Squeegee rollers, 6,000 a year: four on each scrubbing robot. Two stop the squeegee's steel edge from scraping along walls, and two stop its blades from folding flat on the floor.

Each turns on a shoulder screw 8 mm in diameter with a shoulder 30 mm long, between the screw's head and a 4 mm plate. The wall rollers' axes are upright and lie 16 mm inside the squeegee's outer edge; that edge must stay at least 3 mm off the wall. The floor rollers' axes are level, 23 mm above the floor while the blades are straight. They should start to carry once the blades have bent by 3 mm.

The squeegee presses with 55 N, and one roller may get all of it. Walls are met at up to 1.2 m/s. The rollers run wet, in detergent and grit, with no grease, and mustn't mark floors or walls.

Both jobs lead to the same diameter. On the floor, 23 − 3 gives a radius of 20 mm. At the wall, the same 20 mm stands 4 mm outside the steel edge. So one 40 mm roller serves all four places, and the operator stocks one spare.

Acetal runs on the steel shoulder without grease, hardly swells in water and is softer than tile. Soaked nylon grows by about 2%: that is 0.6 mm on this length, twice the end play, so it would jam between the screw's head and the plate.

The length is 29.7 mm, which leaves 0.3 mm of end play on the 30 mm shoulder when the screw is tight. The 8.2 mm bore leaves 0.2 mm for fine grit to wash out. With all 55 N on one roller, the bearing pressure is 55 / (8 × 29.7) = 0.23 MPa, so no bush is needed.

The shape is a plain ring, turned from rod: faced, drilled and chamfered by 1 mm at both ends, so that it rides over tile joints and door frames. A mould would save little here.

The part in build123d (millimetres):

```python
"""Roller."""

import math
from build123d import *

UP = (0, 0, 1)
GUIDE_D = 8
ROLLER_D = 40
ROLLER_L = 29.7


def outline(corners, inset=0):
    """A face inside corners (u, v) or (u, v, radius), its edges moved in by inset."""
    points = [Vector(*c[:2]) for c in corners]
    hand = math.copysign(1, sum(a.cross(b).Z for a, b in zip(points, points[1:] + points[:1])))
    turns = []
    for k, corner in enumerate(corners):
        a, b = (points[k] - points[k - 1]).normalized(), (points[(k + 1) % len(points)] - points[k]).normalized()
        tip = points[k] + Vector(UP).cross(a + b) * (hand * inset / (1 + a.dot(b)))
        bend = math.atan2(a.cross(b).Z, a.dot(b))
        radius = max(corner[2] - inset * math.copysign(1, bend * hand), 0.3) if len(corner) > 2 and corner[2] else 0
        reach = radius * math.tan(abs(bend) / 2)
        turns.append((tip - a * reach, tip + (b - a).normalized() * (radius / math.cos(bend / 2) - radius) if radius else None, tip + b * reach))
    edges = []
    for (start, middle, end), following in zip(turns, turns[1:] + turns[:1]):
        if middle is not None:
            edges.append(Edge.make_three_point_arc(start, middle, end))
        if (following[0] - end).length > 1e-6:
            edges.append(Edge.make_line(end, following[0]))
    return Face(Wire(edges))


def turned(profile, mode=Mode.ADD):
    """Revolves corners (radius, z) about z."""
    revolve(Plane.XZ * outline(profile), Axis.Z, mode=mode)


r, bore = ROLLER_D / 2, GUIDE_D / 2 + 0.1
with BuildPart() as roller:
    turned([(bore, 0), (r - 1, 0), (r, 1), (r, ROLLER_L - 1), (r - 1, ROLLER_L), (bore, ROLLER_L)])

result = roller.part
```
